The backup cell of a bench robot sits inside its cast column and is changed every few years through a window in the front. This part closes that window.

- The window is 48 mm wide and 80 mm high, with 8 mm corner radii. Its centre is the datum.
- Round it lies a machined flat, 83 mm wide and 110 mm high, centred on the same point.
- Four M4 threads in the flat lie at ±31 mm across and ±46 mm up.
- No load beyond a hand or a knock. The part keeps out dust and fingers; the factory is dry.
- It is in plain view on a painted machine.
- 1,500 a year.

The job is a lid on a flat face, so a flat sheet is enough. I laser-cut it from 2 mm DC01. There is nothing to bend, and at this volume no press tool is needed. It is painted all over because it shows.

The outline is 78 × 106 mm. It overlaps the window by 15 mm at the sides and 13 mm at top and bottom, and stays at least 2 mm inside the edges of the flat, so no rim stands over the curved column. The corners have a 4 mm radius, so that they don't catch a hand.

Four 4.5 mm holes match the threads at ±31 and ±46 mm. Their centres lie 8 mm from the side edges and 7 mm from the top and bottom ones, which leaves metal all round a 7.6 mm button head.

The part in build123d (millimetres):

```python
"""Service plate."""

import math
from build123d import *

def corners(w, h, x=0, y=0):
    return [(x + i * w / 2, y + j * h / 2) for i, j in ((1, 1), (-1, 1), (-1, -1), (1, -1))]


CLEAR = {3: 3.4, 4: 4.5, 5: 5.5, 10: 11}
SHEET = 2
PLATE_R = 4
SERVICE_PLATE = (78, 106)
SERVICE_SCREWS = corners(62, 92)


def disc(d, z0, z1, at=((0, 0),), mode=Mode.ADD, on=Plane.XY):
    with Locations(*(on.location * Pos(x, y, (z0 + z1) / 2) for x, y in at)):
        Cylinder(d / 2, abs(z1 - z0), mode=mode)


def bore(d, z0, z1, at=((0, 0),), on=Plane.XY):
    disc(d, z0, z1, at, Mode.SUBTRACT, on)


def slab(w, h, z0, z1, r=0, at=((0, 0),), mode=Mode.ADD, on=Plane.XY, taper=0):
    with BuildSketch(on.offset(z0)) as s:
        with Locations(*at):
            RectangleRounded(w, h, r) if r else Rectangle(w, h)
    extrude(s.sketch, abs(z1 - z0), dir=on.z_dir * math.copysign(1, z1 - z0), taper=taper, mode=mode)


with BuildPart() as p:
    slab(*SERVICE_PLATE, 0, SHEET, PLATE_R)
    bore(CLEAR[4], 0, SHEET, SERVICE_SCREWS)

result = p.part
```
